The slide that carries a 2 m robot arm along two profile rails.

Datum: centre of the underside; x across, y along the rails.
- Four rail blocks below at (±197, ±210), M8 threads on 40 mm squares, 12 mm deep.
- Arm base on top, 350 mm square, centred at (0, −80): M16 on a 300 mm square; 12 mm pins at (−160, −198) and (−160, 38), 15 mm deep.
- Drive gearbox on top at (107, 195): 80 mm pilot, M8 × 30 screws from below on a 110 mm circle. Its pinion meets a rack 21 to 45 mm below the underside; keep its overhang short.
- Cable bracket on top: M6 at (−67.5, 225) and (22.5, 225).
- End-stop blocks below: M6 at (−148, ±245) and (−128, ±245).
- Fixed sheet covers hang over both rails: from x = ±180 outward they lie 26 mm above the datum, and their legs stand at x = ±243. The slide must pass under and between them.
- The arm tips it with up to 2.4 kN m; the drive pushes with 5 kN.
- 100 a year.

The arm wants a thicker plate than the rails and the gearbox, so I mill steps into one plate. A weldment would need stress relief and the same milling afterwards. S235, flame-cut from plate, is stiff and takes threads well.

Under the arm it is 40 mm thick, with M16 threads right through. The wings over the rail blocks are 20 mm, with the M8 heads sunk so that 20 mm screws reach 9 mm into the blocks. A corner of the thick part is cut down to 20 mm as well: the gearbox stands there, 20 mm nearer the rack than on the full plate.

Tipping puts 2.4 kN m / 0.394 m = 6.1 kN on each pair of blocks. At the wing's root, 22 mm from their centre, that is some 134 N m, about 24 N/mm² over two 70 mm blocks less their four 14 mm screw pockets. That holds for three blocks. The fourth stands on the gearbox's corner, where the full plate starts 69 mm from its centre: 3.05 kN × 69 mm = 210 N m, about 32 N/mm² if only a 100 mm strip carries it, still far below the 225 N/mm² at which S235 yields. The plate is thick for stiffness and thread, not strength. It measures 460 × 530 mm and weighs about 63 kg.

The part in FreeCAD (millimetres):

```python
"""Carriage."""

import math

import FreeCAD as App
import Part
from FreeCAD import Vector

UP, DOWN = Vector(0, 0, 1), Vector(0, 0, -1)
PITCH = {3: 0.5, 4: 0.7, 5: 0.8, 6: 1, 8: 1.25, 10: 1.5, 12: 1.75, 16: 2, 20: 2.5}
CLEAR = {3: 3.4, 4: 4.5, 5: 5.5, 6: 6.6, 8: 9, 10: 11, 12: 13.5, 16: 18}
LEAD_IN = 0.8  # chamfer at the mouth of a seat
SLIP = 0.04  # play of a pilot in its seat
DOWEL_ROOM = 1  # a pin's blind hole is that much deeper than the pin reaches
BED_BEAM, BED_BEAM_X = (80, 100, 5), 203
GUIDE_X = 197
BLOCK_BOLTS = 40
MODULE = 2
PINION_TEETH = 30
RACK_X = 137
NOTCH = (-95, 50)
CARRIAGE_Y, CARRIAGE_L, CARRIAGE_W, CARRIAGE_T, CARRIAGE_WING, BLOCK_Y = -205, 530, 460, 40, 20, 210
PINION_AT = (RACK_X - MODULE * PINION_TEETH / 2, 195)
STRIKER = (40, 40, 50)
BUFFER_POST = (50, -123, 22)
STRIKER_X = (BED_BEAM[0] + BUFFER_POST[0]) / 2 - BED_BEAM_X
CHAIN_X = sum(NOTCH) / 2
CHAIN_BRACKET_Y = 250
ARM_Y = -285
BASE_SIDE = 350
BASE_BOLTS = 300
BASE_DOWELS = ((160, -118), (160, 118))


def ring(count, pcd, at, start=0):
    angles = [math.radians(start + 360 * k / count) for k in range(count)]
    return [at + Vector(pcd / 2 * math.cos(a), pcd / 2 * math.sin(a), 0) for a in angles]


def corners(dx, dy, at=Vector()):
    return [at + Vector(i * dx / 2, j * dy / 2, 0) for i in (-1, 1) for j in (-1, 1)]


def oblong(x0, x1, y0, y1, height, radius, at=Vector()):
    """A block with rounded upright edges."""
    box = Part.makeBox(x1 - x0, y1 - y0, height, at + Vector(x0, y0, 0))
    upright = [e for e in box.Edges if e.BoundBox.ZLength > height / 2]
    return box.makeFillet(radius, upright)


def drilled(shape, places, d, depth, way=DOWN):
    return shape.cut([Part.makeCylinder(d / 2, depth, p, way) for p in places])


def tapped(shape, places, m, depth, way=DOWN):
    """Blind threads, with the tap drill's run-out under them."""
    core = round(m - PITCH[m] + 0.01, 1)
    shape = drilled(shape, places, core, depth + 2 * PITCH[m], way)
    return drilled(shape, places, m, depth, way)


def seat(shape, d, depth, at):
    """A bore with its lead-in."""
    shape = drilled(shape, [at], d, depth)
    return shape.cut(Part.makeCone(d / 2 + LEAD_IN, d / 2, LEAD_IN, at, DOWN))


BLOCKS = corners(2 * GUIDE_X, 2 * BLOCK_Y)
BLOCK_SCREWS = [p for b in BLOCKS for p in corners(BLOCK_BOLTS, BLOCK_BOLTS, b + Vector(0, 0, CARRIAGE_WING - 9))]
BASE_ON_CARRIAGE = App.Placement(Vector(0, ARM_Y - CARRIAGE_Y, CARRIAGE_T), App.Rotation(Vector(0, 0, 1), 180))
GEARBOX_SEAT = Vector(*PINION_AT, CARRIAGE_WING)
GEARBOX_SCREWS = ring(4, 110, GEARBOX_SEAT, 45)
STRIKERS = [Vector(STRIKER_X, side * (CARRIAGE_L - STRIKER[1]) / 2, 0) for side in (-1, 1)]
STRIKER_SCREWS = [s + Vector(x, 0, 0) for s in STRIKERS for x in (-10, 10)]
CHAIN_BRACKET = Vector(CHAIN_X, CHAIN_BRACKET_Y, CARRIAGE_T)
BRACKET_SCREWS = [CHAIN_BRACKET + Vector(x, -25, 0) for x in (-45, 45)]

w, l = CARRIAGE_W / 2, CARRIAGE_L / 2
carriage = oblong(-w, w, -l, l, CARRIAGE_WING, 6)
carriage = carriage.fuse(
    Part.makeBox(BASE_SIDE, CARRIAGE_L, CARRIAGE_T - CARRIAGE_WING, Vector(-BASE_SIDE / 2, -l, CARRIAGE_WING))
).removeSplitter()
carriage = carriage.cut(oblong(-54, 130, -54, 90, CARRIAGE_T, 12, GEARBOX_SEAT)).removeSplitter()
carriage = seat(carriage, 80 + SLIP, CARRIAGE_WING, GEARBOX_SEAT)
carriage = drilled(carriage, GEARBOX_SCREWS, CLEAR[8], CARRIAGE_WING)
carriage = drilled(carriage, BLOCK_SCREWS, CLEAR[8], CARRIAGE_WING)
carriage = drilled(carriage, BLOCK_SCREWS, 14, CARRIAGE_T, UP)
carriage = drilled(carriage, [BASE_ON_CARRIAGE.multVec(p) for p in corners(BASE_BOLTS, BASE_BOLTS)], 16, CARRIAGE_T)
carriage = drilled(carriage, [BASE_ON_CARRIAGE.multVec(Vector(x, y, 0)) for x, y in BASE_DOWELS], 12, 15 + DOWEL_ROOM)
carriage = tapped(carriage, BRACKET_SCREWS, 6, 12)
carriage = tapped(carriage, STRIKER_SCREWS, 6, 12, UP)

result = carriage.removeSplitter()
Part.show(result)
```
